Two of an ROV's four ducted thrusters need a left-handed propeller, which drives ahead when it turns anticlockwise seen from astern. Distances run aft from the end of the bearing housing.
- Shaft: 4.97 mm, ending at 15 mm, tapped M2.5 in its end.
- A 2 mm cross pin, 10 mm long, passes through the shaft at 3.6 mm and drives the propeller.
- Duct: 61 mm bore, ending at 26 mm.
- Thrust: 15 N at about 3,100 rpm from 0.11 N m; the motor's peak is 0.2 N m.
- It also runs in reverse.
- Fresh water and sea, with silt and rust flakes.
- It comes off with a hex key.
- Need: 200 a year.

To give 15 N, water must leave the duct at √(15/(1,025 x 0.00292)) = 2.2 m/s. A pitch of 60 mm advances 3.1 m/s at 3,100 rpm, which leaves room for slip. The diameter is 59 mm, 1 mm clear of the duct all round.

Twisted blades are slow to mill, so at 200 a year they are investment cast in A356. Each of the three spans 92 degrees, leaving 28 degrees between neighbours, so the wax tool can open along the axis. Measured along the axis, the blades are about 3 to 4.2 mm thick at the hub and 1.3 to 2 mm at the rim, equally on both sides of the helix, which suits reverse running.

The hub is 10 mm across and 20 mm long. Its 5 mm bore is reamed after casting. A slot 2.4 mm wide in its foot drops over the pin, and a countersunk M2.5 screw from the far end holds it on.

CAD program (CadQuery, mm):

```python
"""Left propeller."""

import cadquery as cq

SHAFT_D = 5
SCREW_HOLE_25, SINK_25 = 2.7, 5.6  # for screws M2.5
PROP_Z, PROP_D, PROP_PITCH, HUB_D, HUB_L = 84, 59, 60, 10, 20
PROP_BORE_L = 14
PIN_D = 2
PIN_Z = 85.6
PIN_SLOT_W = 2.4
PIN_ANGLE = 50
BLADE_Z = 18  # height of the trailing edge on the hub
BLADE = [(0, PROP_D / 2, 3, 1.3), (15, 28.5, 3.8, 1.3), (30, 26.7, 4.3, 1.3), (45, 24.5, 4.4, 1.3),
         (60, 22, 4.2, 1.3), (73, 19, 3.8, 1.4), (84, 15, 3.3, 1.5), (92, 9, 3, 2)]
DRILL_POINT = 0.3  # a drill's cone, in diameters


def drilling(d, depth, sink=0):
    """What a drill takes out: a hole with its point, countersunk to the diameter sink at 90 degrees."""
    mouth = [(sink / 2 + 1, -1), (d / 2, (sink - d) / 2)] if sink else [(d / 2, -1)]
    return (
        cq.Workplane("XZ")
        .polyline([(0, -1), *mouth, (d / 2, depth), (0, depth + DRILL_POINT * d)])
        .close()
        .revolve(360, (0, 0, 0), (0, 1, 0))
    )


def blade_height(angle):
    """Height of the blade's mean surface on the hub, so many degrees ahead of the trailing edge."""
    return BLADE_Z - PROP_PITCH * angle / 360


def make_propeller(hand=1, drilled=True):
    """hand 1 is left-handed. The pin's slot runs along x.

    z = 0 is the hub's foot, 2 mm aft of the bearing housing's end, and z runs aft.
    PROP_Z and PIN_Z alone count from a point 82 mm ahead of that end.
    """
    sections = []
    for angle, reach, root, edge in BLADE:
        z = blade_height(angle)
        plane = cq.Plane.XZ().rotated((0, angle - PIN_ANGLE, 0))
        outline = [(4, z - root / 2), (reach, z - edge / 2), (reach, z + edge / 2), (4, z + root / 2)]
        sections.append(cq.Wire.makePolygon([plane.toWorldCoords(p) for p in outline], close=True))
    blade = cq.Workplane(obj=cq.Solid.makeLoft(sections))

    propeller = cq.Workplane("XY").circle(HUB_D / 2).extrude(HUB_L)
    for turn in (0, 120, 240):
        propeller = propeller.union(blade.rotate((0, 0, 0), (0, 0, 1), turn))
    propeller = propeller.cut(
        cq.Workplane("XY").box(HUB_D + 0.4, PIN_SLOT_W, PIN_Z + PIN_D / 2 - PROP_Z, centered=(True, True, False))
    )
    if drilled:
        screw_hole = drilling(SCREW_HOLE_25, HUB_L - PROP_BORE_L, SINK_25)
        propeller = propeller.cut(drilling(SHAFT_D, PROP_BORE_L)).cut(
            screw_hole.rotate((0, 0, 0), (1, 0, 0), 180).translate((0, 0, HUB_L))
        )
    if hand < 0:
        propeller = propeller.mirror("XZ")
    return propeller


result = make_propeller(1)
```
